Near each end of its track, a rail-riding dryer must find a target that tells it to stop before it meets the buffers. The target stands on the rail, whose flat top reaches 17.5 mm outward and 13.5 mm inward of a T-slot for M8 slot nuts; a sensor on the dryer looks straight down from 67 mm above that top, 14.5 mm outward of the slot, and sees up to 45 mm far. The dryer's frame passes 58 mm above the rail and must leave a finger gap of 25 mm, and at 122 mm/s the sensor has to see the target for at least the last second before the buffers and still when touching them; 400 are needed a year, for a dry hall.

Sensor and frame leave a narrow window. The target must be at least 67 − 45 = 22 mm high, and at most 58 − 25 = 33 mm. At 28 mm it is 39 mm from the sensor and 30 mm below the frame.

It is a channel of 2 mm S235, laser-cut, folded and zinc-plated. The foot lies on the rail, the wall stands 4.5 mm outside it, and the top flange turns back over it. That flange runs from 24 to 8 mm outward, so the sensor's axis is 6.5 mm inside its nearer edge. It also ends 1 mm short of a 14 mm screw head, and a key reaches the two screws from above.

The length is 160 mm. Set to be seen 140 mm before the buffers, it gives 140 / 122 = 1.15 s and still has 20 mm to spare at contact.

The part in OpenSCAD (millimetres):

```openscad
// Sensor flag.

$fn = 96;
eps = 0.01;

CLEAR_8 = 9;  // ISO 273 clearance hole for M8

// Evenly spaced places about a middle.
function row(count, pitch, middle = 0) =
    [for (k = [0 : count - 1]) middle + (k - (count - 1) / 2) * pitch];

// the frame passes 30 above, more than the finger gap of ISO 13854
FLAG_L = 160;
FLAG_H = 28;
FLAG_T = 2;
FLAG_SCREWS = row(2, 110);

FLAG_BACK = -24;   // outside of the upright
FLAG_LIP = -8;     // free edge of the top lip
FLAG_FRONT = 14;   // free edge of the foot


module holes(d, z0, z1, places = [[0, 0]]) {
    for (p = places)
        translate([p[0], p[1], z0 - eps])
            cylinder(d = d, h = z1 - z0 + 2 * eps);
}

module rounded(r) {
    offset(r = r) offset(delta = -r) children();
}

// Sheet folded into a channel, with an inner radius of one thickness.
module folded(t) {
    reach = FLAG_FRONT - FLAG_BACK + 4 * t;  // runs past the free edges, which are trimmed below

    difference() {
        rounded(2 * t)
            translate([FLAG_BACK, 0])
                square([reach, FLAG_H]);
        rounded(t)
            translate([FLAG_BACK + t, t])
                square([reach, FLAG_H - 2 * t]);

        // free edge of the foot
        translate([FLAG_FRONT, -1])
            square([reach, FLAG_H + 2]);
        // free edge of the top lip
        translate([FLAG_LIP, FLAG_H / 2])
            square([reach, FLAG_H]);
    }
}

module flag() {
    difference() {
        rotate([90, 0, 90])
            linear_extrude(height = FLAG_L, center = true)
                folded(FLAG_T);
        holes(CLEAR_8, 0, FLAG_T, [for (x = FLAG_SCREWS) [x, 0]]);
    }
}

flag();
```
